Design the front half of a robot's torso cover. Coordinates are from the vertical axis: x to its left, y to the rear, z from the floor. It meets the rear half at y = 0.

- Waist: a spigot of 104 mm radius above a rim at z = 786, with an M4 thread at (0, -103, 797) in a flat 22 mm wide.
- Top: M4 threads at (±56, -22, 1063), and a neck 84 mm across.
- Shoulders: 40 mm flanges turn on the line y = 0, z = 1022.
- A 78 mm loudspeaker at (-42, -94, 868) faces forward, with screws on a 63 mm square.
- A shelf 76 mm wide comes out at z = 920 to 923, with several plugged leads above it, between x = -5 and 20.

Stay within x = ±155 and behind y = -126. Motors inside reach x = ±128. Parked vans reach 60 °C. 40 a year.

Forty double-curved shells a year don't repay a mould, so this one is printed in ABS, which stays stiff at 60 °C, then sanded and painted. It prints upside down, on its shoulders.

The wall is 3 mm, measured square to the surface, and grows to about 3.6 mm in the rounded corners between front and sides. The shell is 300 mm wide at the shoulders and reaches 122 mm forward, which leaves room on both sides of the wall.

Three screws hold it. The upper two stand in 13 mm posts that reach down to their threads, with their heads sunk 6 mm. The third goes into the waist spigot.

A round duct joins the loudspeaker to the front, so its sound doesn't escape into the torso. Seven 4 mm slots form the grille.

The shelf has an opening of 78 x 5 mm. A window 38 mm wide continues it upward by 20 mm and lets the leads through with their plugs on. Half holes clear the neck by 0.4 mm and the shoulder flanges by 1.5 mm.

CAD program (build123d, mm):

```python
"""Chest shell."""

import functools
import math
from bisect import bisect
from itertools import accumulate
from build123d import *

SIDES = (1, -1)  # left, right
CLEAR = {3: 3.4, 4: 4.5, 5: 5.5, 6: 6.6, 8: 9, 10: 10.5}  # clearance holes
PILOT = {2.2: 1.7, 2.9: 2.3, 3.5: 2.8}  # holes for tapping screws in plastic
WALL = 3  # printed shells
PLATE_T = 3  # plate of drives and frame
DRUM_TOP = 786
SPIGOT_FLAT = 103
SPIGOT_SCREW_Z = 797
TORSO = [(DRUM_TOP, 110, -110, 110, 2), (830, 129, -118, 106, 2.5), (880, 140, -122, 102, 3.2), (940, 147, -116, 96, 4), (1000, 150, -98, 90, 4.5), (1045, 150, -77, 80, 4.5), (1064, 148, -64, 70, 4.5), (1076, 138, -48, 54, 4.5)]
TORSO_TOP, TORSO_SCREWS = TORSO[-1][0], (112, 44)
TUBE = 20
BEAM_Z = 910
SHELF_Z = BEAM_Z + TUBE / 2
TONGUE_W = 76
LEAD_WINDOW = (11, 38, 24)
SPEAKER_AT, SPEAKER_W, SPEAKER_HOLES = (-42, -94, 868), 78, 63
SHOULDER_Z = 1022
DECK_Z = 1060
PIVOT_FLANGE = 40
ARM_IN = 155
DECK_TOP = DECK_Z + PLATE_T
COLLAR_D = 84
HIGH = (Align.CENTER, Align.CENTER, Align.MAX)
UP = (0, 0, 1)
DOWN = (0, 0, -1)
FRONT = (0, -1, 0)
LEFT = (1, 0, 0)


def grid(wide, deep, x=0, y=0):
    """Four points on a rectangle about (x, y)."""
    return [(x + i * wide / 2, y + j * deep / 2) for i in (-1, 1) for j in (-1, 1)]


def facing(origin, way, across=None):
    """A place whose z points along way."""
    return Location(Plane(origin, x_dir=across or (LEFT if abs(way[0]) < 0.5 else UP), z_dir=way))


def bore(places, diameter, depth):
    """Holes that go down from each place, against its z."""
    with Locations(*places):
        Cylinder(diameter / 2, depth, align=HIGH, mode=Mode.SUBTRACT)


def eased(rows, count):
    """Rows at even steps, on curves that pass through the given ones and never overshoot them."""
    steps = [math.hypot(b[0] - a[0], max(abs(v - u) for u, v in zip(a[1:], b[1:]))) for a, b in zip(rows, rows[1:])]
    rates = [[(v - u) / h for u, v in zip(a, b)] for a, b, h in zip(rows, rows[1:], steps)]
    slopes = [rates[0], *([2 * p * q / (p + q) if p * q > 0 else 0 for p, q in zip(a, b)] for a, b in zip(rates, rates[1:])), rates[-1]]
    out = []
    for i in range(count):
        s, k = i * sum(steps) / (count - 1), 0
        while k < len(steps) - 1 and s > steps[k]:
            s, k = s - steps[k], k + 1
        t, h = s / steps[k], steps[k]
        out.append([(1 + 2 * t) * (1 - t) ** 2 * a + t * (1 - t) ** 2 * h * p + t * t * (3 - 2 * t) * b + t * t * (t - 1) * h * q for a, b, p, q in zip(rows[k], rows[k + 1], slopes[k], slopes[k + 1])])
    return out


def slope(rows, k, column):
    """How much wider than its thickness a wall is, measured level, where that column leans at row k."""
    a, b = rows[max(k - 1, 0)], rows[min(k + 1, len(rows) - 1)]
    return math.hypot(1, (b[column] - a[column]) / (b[0] - a[0]))


SPIGOT_SEATS = [facing((0, s * SPIGOT_FLAT, SPIGOT_SCREW_Z), (0, s, 0)) for s in SIDES]
SPEAKER_PLANE = Plane(SPEAKER_AT, LEFT, FRONT)
SPEAKER_SEATS = [Location(SPEAKER_PLANE) * facing((x, y, 0), DOWN) for x, y in grid(SPEAKER_HOLES, SPEAKER_HOLES)]
SEAT_DEPTH = 6  # screw heads sunk in the shoulders


def torso_section(z, half, front, back, fullness):
    """Two superelliptic arcs that meet on the seam, y = 0."""
    edges = []
    for depth in (front, back):
        turns = [k * math.pi / 400 for k in range(401)]
        fine = [Vector(half * math.copysign(abs(math.cos(t)) ** (2 / fullness), math.cos(t)), depth * abs(math.sin(t)) ** (2 / fullness) * (0 < k < 400), z) for k, t in enumerate(turns)]
        run = [0, *accumulate((b - a).length for a, b in zip(fine, fine[1:]))]
        spots = [(bisect(run, s := run[-1] * k / 16) - 1, s) for k in range(1, 16)]
        points = [fine[0], *(fine[i] + (fine[i + 1] - fine[i]) * ((s - run[i]) / (run[i + 1] - run[i])) for i, s in spots), fine[-1]]
        ways = [Vector(0, way * math.copysign(run[-1] / 16, depth), 0) for way in (1, -1)]
        edges.append(Edge.make_spline(points, ways, parameters=list(range(17)), scale=False))
    return edges


@functools.cache
def torso_half(side, wall=0):
    """The front (-1) or back (1) of the torso; with wall, the room inside it, open at the waist and at the seam."""
    rows, sections = eased(TORSO, 24), []
    for k, (z, half, front, back, fullness) in enumerate(rows):
        arc = torso_section(z, half - wall * slope(rows, k, 1), front + wall * slope(rows, k, 2), back - wall * slope(rows, k, 3), fullness)[side > 0]
        past = [arc @ u - Vector(0, side * wall, 0) for u in (1, 0)] if wall else []
        rim = [arc @ 1, *past, arc @ 0]
        sections.append(Wire([arc, *(Edge.make_line(a, b) for a, b in zip(rim, rim[1:]))]))
    with BuildPart() as half:
        add(Solid.make_loft(sections))
        if wall:
            split(bisect_by=Plane.XY.offset(TORSO_TOP - wall), keep=Keep.BOTTOM)
    return half.part


def torso_shell(side, fittings):
    """What both shells have: two screws into the neck deck, one into the waist drum, and half holes for neck and shoulders."""
    tops = [(x, y, TORSO_TOP) for x, y in grid(*TORSO_SCREWS) if y * side > 0]
    waist = SPIGOT_SEATS[side < 0]
    with BuildPart() as room:
        add(torso_half(side, WALL))
        bore(tops, 13, TORSO_TOP - DECK_TOP)
        bore([waist * Pos(0, 0, 20)], 14, 20)
        add(fittings, mode=Mode.SUBTRACT)
    with BuildPart() as shell:
        add(torso_half(side))
        add(room.part, mode=Mode.SUBTRACT)
        bore(tops, CLEAR[4], TORSO_TOP - DECK_TOP)
        bore(tops, 8, SEAT_DEPTH)
        bore([waist * Pos(0, 0, 20)], CLEAR[4], 20)
        bore([waist * Pos(0, 0, 24)], 8.5, 20)
        bore([(0, 0, TORSO_TOP)], COLLAR_D + 0.8, 2 * WALL)
        bore([facing((s * ARM_IN, 0, SHOULDER_Z), (s, 0, 0)) for s in SIDES], PIVOT_FLANGE + 3, 15)
    return shell.part


with BuildPart() as seat:  # a duct from the loudspeaker to its grille
    with BuildSketch(SPEAKER_PLANE):
        Circle(SPEAKER_W / 2)
        Circle(SPEAKER_W / 2 - WALL, mode=Mode.SUBTRACT)
        with GridLocations(SPEAKER_HOLES, SPEAKER_HOLES, 2, 2):
            Circle(6.5)
    extrude(amount=40)
with BuildPart() as shell:
    add(torso_shell(-1, seat.part))
    bore(SPEAKER_SEATS, PILOT[3.5], 8)
    with BuildSketch(SPEAKER_PLANE):
        for k in range(-3, 4):
            with Locations((8 * k, 0)):
                SlotOverall(62 - 3 * k * k, 4, rotation=90)
    extrude(amount=40, mode=Mode.SUBTRACT)
    with BuildSketch(Plane.XZ.offset(100)):  # the shelf comes through, and the tablet's and the limit switch's leads with their plugs
        with Locations((0, SHELF_Z - 1)):
            RectangleRounded(TONGUE_W + 2, PLATE_T + 2, 1, align=(Align.CENTER, Align.MIN))
        with Locations((LEAD_WINDOW[0], SHELF_Z)):
            RectangleRounded(*LEAD_WINDOW[1:], 4, align=(Align.CENTER, Align.MIN))
    extrude(amount=30, mode=Mode.SUBTRACT)

result = shell.part
```
